The nose of a racing quadcopter needs a holder that cushions its camera in crashes and goes on without tools. Datum: the deck, midway between the two front standoffs; sizes in mm.

- Standoffs 29 apart and 25 tall, 5.6 across and knurled over 4.5 at each end, and 4.8 between.
- A top plate 2.5 thick closes them off. Its front edge is 9.2 ahead of the datum, with a notch of radius 7.8 about the middle of that edge, which the lens looks up through.
- Camera 19 wide and high, with an M2 screw in each side; the body reaches 6 ahead of the screws and 7.5 behind. Some bodies are shorter.
- The 14 lens must see out at any tilt from 25 to 45 degrees upward, and the tilt must stay as set.
- Propellers sweep a radius of 63.5 about points 57.3 ahead and 68.9 to each side.
- It must not rattle or lift off.
- 1,000 a year.

Cushioning and tool-free fitting both suggest a soft piece, so this is TPU, injection moulded. Two sleeves push down over the standoffs. Their bores narrow from 5.4 to 5.1 mm and stretch onto the 5.6 mm ends; at 25.2 mm tall they are nipped 0.2 mm by the top plate.

The cheeks stand 19.4 mm apart, and the camera's screws draw them in, so friction holds the tilt. Each hole is a slot with 1 mm of travel, letting a shorter body move forward, and 2.4 mm of wall lies under the screw head.

The camera's front corners swing at √(6² + 9.5²) = 11.2 mm, so the bay has a radius of 11.3. The lens looks out through a U 15 mm wide, whose sill slopes at 20 degrees to clear the lowest tilt.

A chin joins the cheeks in front, and they rise in front of the top plate as two horns. Slides form the bay and the screw recesses; bay and lens opening have 1 degree of draft.

The part in build123d (millimetres):

```python
"""Camera mount. Two cheeks that are pushed down the front standoffs, joined by a chin.

The nose points to -y and z = 0 is the deck; the brief's datum lies at y = -27.5.
"""

import math
from build123d import *

STANDOFF_H = 25
TOP_T = 2.5
FRONT_POST = (14.5, -27.5)
LEAD_IN = 0.3  # where the standoffs enter
TOP_NOSE = -36.7
STANDOFF_D = 5.6
DRAFT = 1
PLATE_GAP = 0.1  # to the edge of the top plate
CHEEK_R, CHEEK_KNEE, CHEEK_BLEND, CHEEK_TIP = 4.8, (14.2, TOP_NOSE), 20, (11.3, -47)
SLEEVE_BORE, SLEEVE_WAIST = STANDOFF_D - 0.2, STANDOFF_D - 0.5  # stretched onto the standoffs' knurls
SLEEVE_H = STANDOFF_H + 0.2  # the top plate nips it
NOSE_AT, BROW_R, CHIN_R, NOSE_ROUND = (-45.8, 15.5), 11.5, 17, 0.7  # the foremost point, and the arcs above and below it
CROWN = NOSE_AT[1] + BROW_R
CAMERA_W, CAMERA_AT = 19.4, (-32, 13.7)  # 19 mm micro camera on two M2 side screws, which draw the cheeks onto it
BAY_R, CHIN = 11.3, -36.3  # clears a body that ends 6 ahead of its screws and 7.5 behind them, up to 55 degrees of tilt
LENS_W, LENS_SILL, LEAST_TILT = 15, 7.1, 20  # the sill slopes with a 14 mm lens at its least tilt, so far below its axis
CAMERA_HOLE, CAMERA_HEAD, CAMERA_TRAVEL = 2.2, 4.4, 1  # the head's recess opens onto the standoff; a shorter camera moves forward
CAMERA_WALL = 2.4  # under the screw's head


def along(post, heading, ahead, aside=0):
    """The point so far ahead of post on a heading (degrees from +x), and so far to the left of it."""
    c, s = math.cos(math.radians(heading)), math.sin(math.radians(heading))
    return post[0] + ahead * c - aside * s, post[1] + ahead * s + aside * c


def cheek_plan():
    """The right half of the camera mount from above, before it is hollowed."""
    x, y = FRONT_POST
    shoulder = along(FRONT_POST, -30, CHEEK_R)
    with BuildSketch() as plan:
        with BuildLine():
            Polyline(CHEEK_TIP, (0, CHEEK_TIP[1]), (0, y), (x - CHEEK_R, y))
            ThreePointArc((x - CHEEK_R, y), (x, y + CHEEK_R), shoulder)
            FilletPolyline(shoulder, CHEEK_KNEE, CHEEK_TIP, radius=CHEEK_BLEND)
        make_face()
    return plan.sketch


def camera_bay():
    """The room that the camera tilts in. It widens toward the rear, where the camera enters."""
    with BuildPart() as room:
        with BuildSketch(Plane.YZ):
            with Locations(CAMERA_AT):
                Circle(BAY_R)
            with Locations((CHIN, 0)):
                Rectangle(CHIN_R, CROWN, align=(Align.MIN, Align.MIN))
        extrude(amount=CAMERA_W, both=True)
        with BuildSketch():
            side = [along((CAMERA_W / 2, CAMERA_AT[0]), 90 - DRAFT, ahead) for ahead in (-CHIN_R, CHIN_R)]
            Polygon(*side, *[(-x, y) for x, y in reversed(side)], align=None)
        extrude(amount=CROWN, mode=Mode.INTERSECT)
    return room.part


def lens_slot():
    """The U that the lens looks through."""
    centre = (0, LENS_W / 2 - LENS_SILL)
    foot = along(centre, -DRAFT, LENS_W / 2)
    top = along(foot, 90 - DRAFT, CROWN)
    with BuildPart() as room:
        with BuildSketch(Plane((0, *CAMERA_AT), x_dir=(1, 0, 0), z_dir=Vector(0, -1, 0).rotate(Axis.X, -LEAST_TILT))):
            with BuildLine():
                Polyline(foot, top, (-top[0], top[1]), (-foot[0], foot[1]))
                ThreePointArc((-foot[0], foot[1]), (0, -LENS_SILL), foot)
            make_face()
        extrude(amount=CROWN)
    return room.part


def camera_screw_slot():
    """Through the right cheek, with the recess for the screw's head."""
    with BuildPart() as room:
        for start, d in (CAMERA_W / 2 - 1, CAMERA_HOLE), (CAMERA_W / 2 + CAMERA_WALL, CAMERA_HEAD):
            with BuildSketch(Plane.YZ.offset(start)):
                with Locations((CAMERA_AT[0] - CAMERA_TRAVEL / 2, CAMERA_AT[1])):
                    SlotCenterToCenter(CAMERA_TRAVEL, d)
            extrude(amount=2 * CHEEK_R)
    return room.part


x, y = FRONT_POST
nose, high = NOSE_AT
plan, bay, slot, screw = cheek_plan(), camera_bay(), lens_slot(), camera_screw_slot()
with BuildPart() as part:
    extrude(plan, CROWN, dir=(0, 0, 1))
    with BuildSketch(Plane.YZ):
        with BuildLine():
            brow = CenterArc((nose + BROW_R, high), BROW_R, 90, 90)
            chin = CenterArc((nose + CHIN_R, high), CHIN_R, 180, 90)
            Polyline(chin @ 1, (0, high - CHIN_R), (0, CROWN), brow @ 0)
        make_face()
    extrude(amount=2 * x, both=True, mode=Mode.INTERSECT)
    add(slot, mode=Mode.SUBTRACT)
    with Locations((0, TOP_NOSE - PLATE_GAP, SLEEVE_H)):  # the top plate lies behind the horns
        Box(4 * x, CHIN_R, TOP_T, align=(Align.CENTER, Align.MIN, Align.MIN), mode=Mode.SUBTRACT)
    add(bay, mode=Mode.SUBTRACT)
    front = part.faces().filter_by(GeomType.CYLINDER).filter_by(lambda f: f.radius in (BROW_R, CHIN_R))
    fillet([e for f in front for e in f.edges() if e.geom_type != GeomType.LINE and e.center().X > 1 and e.length > 1], NOSE_ROUND)
    with BuildSketch(Plane.XZ.offset(-y).shift_origin((x, y, 0))):
        Polygon((0, 0), (STANDOFF_D / 2 + LEAD_IN, 0), (SLEEVE_BORE / 2, 2 * LEAD_IN), (SLEEVE_WAIST / 2, high),
                (SLEEVE_BORE / 2, SLEEVE_H), (0, SLEEVE_H), align=None)
    revolve(axis=Axis((x, y, 0), (0, 0, 1)), mode=Mode.SUBTRACT)
    add(screw, mode=Mode.SUBTRACT)
    mirror(about=Plane.YZ)

result = part.part
```
